Each of the 36 slots in a spindle motor's stator needs insulation between its copper and the stamped iron.

- Slot: 140 mm long and 16.5 mm deep from the closing strip to its floor. It is 6 mm wide under the strip and 8.9 mm at the floor, with 2 mm floor corners.
- Copper: 72 enamelled wires of 0.95 mm, 51 mm² in all, pulled in one after another through a 2.5 mm mouth. Past the slot they bend sideways toward other slots.
- A separate insulating piece, pushed in later, closes the open side. Its legs reach 3.5 mm down inside this part.
- Supply: 400 V inverter.
- Temperature: the motor trips at 150 °C in the winding. The slot's heat must pass through this part into the iron.
- The finished winding is impregnated with varnish.
- 14,400 a year.

Sharp sheet edges, inverter voltage and 150 °C together call for aramid paper: it is tough, and keeps its strength well above that temperature. It also soaks up the varnish, which bonds it to iron and wire.

The liner is one sheet creased into a channel that follows the slot's flanks and floor, with the same rounded corners, so that no air pocket holds heat back. It stays open toward the bore for the wires.

The thickness is 0.25. That takes about 10 of the slot's 121 mm². Twice as much would take another 10 from the wires and double the barrier to their heat.

It is 146 long and stands 3 out of the core at each end. The wires bend sideways there, and without that collar they would press on the edge of the end sheet.

The blank is laser cut, which needs no die, and creased hot over a former, so that it keeps its shape while the wires are pulled in.

The model, in CadQuery:

```python
"""Slot liner.

The z axis is the motor's axis, and x points outward to the slot's floor. The closing strip (the wedge) ends at x = 72.5.
z = 0 is the liner's end, 3 outside the core.
"""

from math import cos, radians, tan
import cadquery as cq

CORE_L = 140
SLOTS = 36
WEDGE_R = 71
WEDGE_T = 1.5
WEDGE_W = 6
SLOT_R = 89
SLOT_FILLET = 2
LINER_T, LINER_OUT = 0.25, 3
LINER_L = CORE_L + 2 * LINER_OUT  # the liner stands out of both core faces
CLOSER_R = WEDGE_R + WEDGE_T


def slot_half(r, inset):
    """Half the width of a slot between parallel teeth, at a radius, less a layer on its flanks."""
    flare = radians(180 / SLOTS)
    return WEDGE_W / 2 + (r - CLOSER_R) * tan(flare) - inset / cos(flare)


def slot_body(inset=0):
    """One slot behind its wedge, less a layer on its flanks and floor."""
    top, floor = CLOSER_R, SLOT_R - inset
    narrow, wide = (slot_half(r, inset) for r in (top, floor))
    return (
        cq.Workplane("XY")
        .polyline([(top, -narrow), (floor, -wide), (floor, wide), (top, narrow)])
        .close()
        .extrude(LINER_L)
        .edges("|Z and >X")
        .fillet(SLOT_FILLET - inset)
    )


liner = slot_body().cut(slot_body(LINER_T))

result = liner
```
